Between a robot's motor and its forearm lies an intermediate shaft, held in two ball bearings of 8 x 22 x 7 whose inner faces are 39 mm apart. Measured from the first of these faces, it drives a 70-tooth wheel of module 1, at 44 mm centres, whose teeth lie at 2 to 11 mm, and carries a keyed 69-tooth wheel with a 10 mm bore, 10 mm long, whose hub starts at 12 mm. At the joint's peak it passes on 4.6 N m; it turns at up to 1,300 rpm in grease, and 400 are made a year.

Centres of 44 mm with a 70-tooth wheel ask for 18 teeth. A separate pinion on a 10 mm seat would keep only about 1.2 mm between keyway and tooth root, so I cut the teeth into the shaft.

It is turned from 16MnCr5, hobbed and case-hardened. The journals and the wheel's seat are ground.

The teeth run from 1 to 12 mm, overlapping the mating wheel by 1 mm at each end. Their end face is also the shoulder for the carried wheel, which saves a collar. The wheel is pressed on a seat 0.02 mm oversize, with a 3 x 10 key.

The pinion's 4.6/0.009 = 510 N acts close to the first bearing, so the 8 mm journal bends with under 40 MPa, the carried wheel's load included. The keyseat leaves 8.2 mm of the 10 mm seat; there torsion is about 43 MPa and bending, beside the teeth, at most about 90 MPa. The steel's core yields above 500 MPa and bears both. A 10.4 mm collar, 1 mm long, keeps the teeth off the bearing.

The part in CadQuery (millimetres):

```python
"""J4 first layshaft. From the shoulder of its first bearing at z = 0."""

import math
import cadquery as cq

SNUG = 0.008  # on a bearing seat, k5
TIGHT = 0.02  # on a pressed wheel seat, both faces ground
LEAD = 0.3  # lead-in chamfer
BACKLASH = {1: 0.04, 1.25: 0.06, 1.5: 0.07, 2: 0.1}
KEY = (3, 1.8)  # DIN 6885 for a 10 shaft: width, depth in the shaft
BEARING_BORE, BEARING_WIDE = 8, 7  # 608, at both ends
WHEEL_BORE, WHEEL_LONG, WHEEL_KEY = 10, 10, 10

MODULE = 1
COLLAR = 10
TEETH = (1, 12)  # where the teeth start and end
WHEEL = 12  # where the wheel sits
SPAN = 39  # between the bearings
LAY_TEETH = 18


def polar(radius, angle):
    return (radius * math.cos(math.radians(angle)), radius * math.sin(math.radians(angle)))


def gear(module, teeth, start, end):
    """Involute teeth, 20 degrees, with a gap on +x."""
    pitch, pressure = module * teeth / 2, math.radians(20)
    base, root, tip = pitch * math.cos(pressure), pitch - 1.25 * module, pitch + module

    def involute(r):
        a = math.acos(min(base / r, 1))
        return math.tan(a) - a

    def half_gap(r):
        return math.degrees((math.pi * module / 2 + BACKLASH[module]) / (2 * pitch) + involute(r) - involute(pitch))

    foot = max(base, root + 0.4 * module)
    flank = [(r, half_gap(r)) for r in (foot, (foot + tip) / 2, tip)]
    floor = half_gap(foot) - math.degrees(0.25 * module / root)

    outline = cq.Workplane("XY", origin=(0, 0, start)).moveTo(*polar(root, -floor))
    for k in range(teeth):
        gap, following = 360 * k / teeth, 360 * (k + 1) / teeth
        rise = [polar(r, gap + a) for r, a in flank]
        fall = [polar(r, following - a) for r, a in flank[::-1]]
        outline = (
            outline.lineTo(*polar(root, gap + floor))
            .lineTo(*rise[0])
            .threePointArc(rise[1], rise[2])
            .threePointArc(polar(tip, (gap + following) / 2), fall[0])
            .threePointArc(fall[1], fall[2])
            .lineTo(*polar(root, following - floor))
        )
    return outline.close().extrude(end - start)


journal = (BEARING_BORE + SNUG) / 2
collar = (COLLAR + 0.4) / 2
seat = (WHEEL_BORE + TIGHT) / 2

# A shaft along z; outer corners are chamfered
shaft = (
    cq.Workplane("XZ")
    .polyline([
        (0, -BEARING_WIDE),
        (journal - LEAD, -BEARING_WIDE),
        (journal, -BEARING_WIDE + LEAD),
        (journal, 0),
        (collar - LEAD, 0),
        (collar, LEAD),
        (collar, WHEEL),
        (seat, WHEEL),
        (seat, SPAN - LEAD),
        (seat - LEAD, SPAN),
        (journal, SPAN),
        (journal, SPAN + BEARING_WIDE - LEAD),
        (journal - LEAD, SPAN + BEARING_WIDE),
        (0, SPAN + BEARING_WIDE),
    ])
    .close()
    .revolve(360, (0, 0, 0), (0, 1, 0))
)

shaft = shaft.union(gear(MODULE, LAY_TEETH, *TEETH))

# A closed keyseat on +x
wide, deep = KEY
keyseat = (
    cq.Workplane("YZ", origin=(WHEEL_BORE / 2 - deep, 0, WHEEL + WHEEL_LONG / 2 + 0.5))
    .slot2D(WHEEL_KEY, wide, 90)
    .extrude(deep + 0.5)
)

result = shaft.cut(keyseat)
```
